A small driven wheel on a sewer crawler slides onto a hub and must be kept from coming off sideways; this piece does that and closes the wheel's centre. Taking the wheel's flat outer face as zero, the wheel has a 22 mm bore there, chamfered 0.4 mm, and is 48 mm across, the hub ends 1 mm below, and the axle's end lies 2 mm below, with an M5 thread 10 mm deep. The piece scrapes past pipe walls and debris and is wet all its life; 800 are needed a year.

One M5 screw into the axle can hold the wheel if something spans its 22 mm bore. A 27 mm disc rests on a ring 2.1 mm wide round the bore's chamfer. The hub ends 1 mm lower, so the disc presses on the wheel and not on the hub's end.

The disc is 4.8 mm thick. A 12 mm recess, 2.8 mm deep, hides the 2.75 mm button head from scraping and leaves 2 mm of metal under it. A 12 mm screw then has 8 mm of thread in the axle.

The outer edge is rounded to 4 mm, so it slides off a joint's edge. Stainless 303 bar suits the wet, and the whole piece is turned.

The part in OpenSCAD (millimetres):

```openscad
// Middle cap. The wheel's flat outer face lies at z = 70, and z points outward.

$fn = 96;

CLEAR = 5.5;  // M5, ISO 273 medium
MID_FACE = 70;
RADIUS = 13.5;
HEIGHT = 4.8;
ROUNDING = 4;
HEAD = 12;
eps = 0.01;

// A disc on z = 0 with its upper rim rounded.
module rounded_disc(r, h, rounding) {
    rotate_extrude()
        polygon([
            [0, 0],
            [r, 0],
            for (i = [0 : $fn / 4])
                let (a = i * 360 / $fn)
                [r - rounding + rounding * cos(a), h - rounding + rounding * sin(a)],
            [0, h]
        ]);
}

translate([0, 0, MID_FACE])
    difference() {
        rounded_disc(RADIUS, HEIGHT, ROUNDING);
        translate([0, 0, -eps])
            cylinder(d = CLEAR, h = 2 + 2 * eps);
        translate([0, 0, 2])
            cylinder(d = HEAD, h = 3);
    }
```
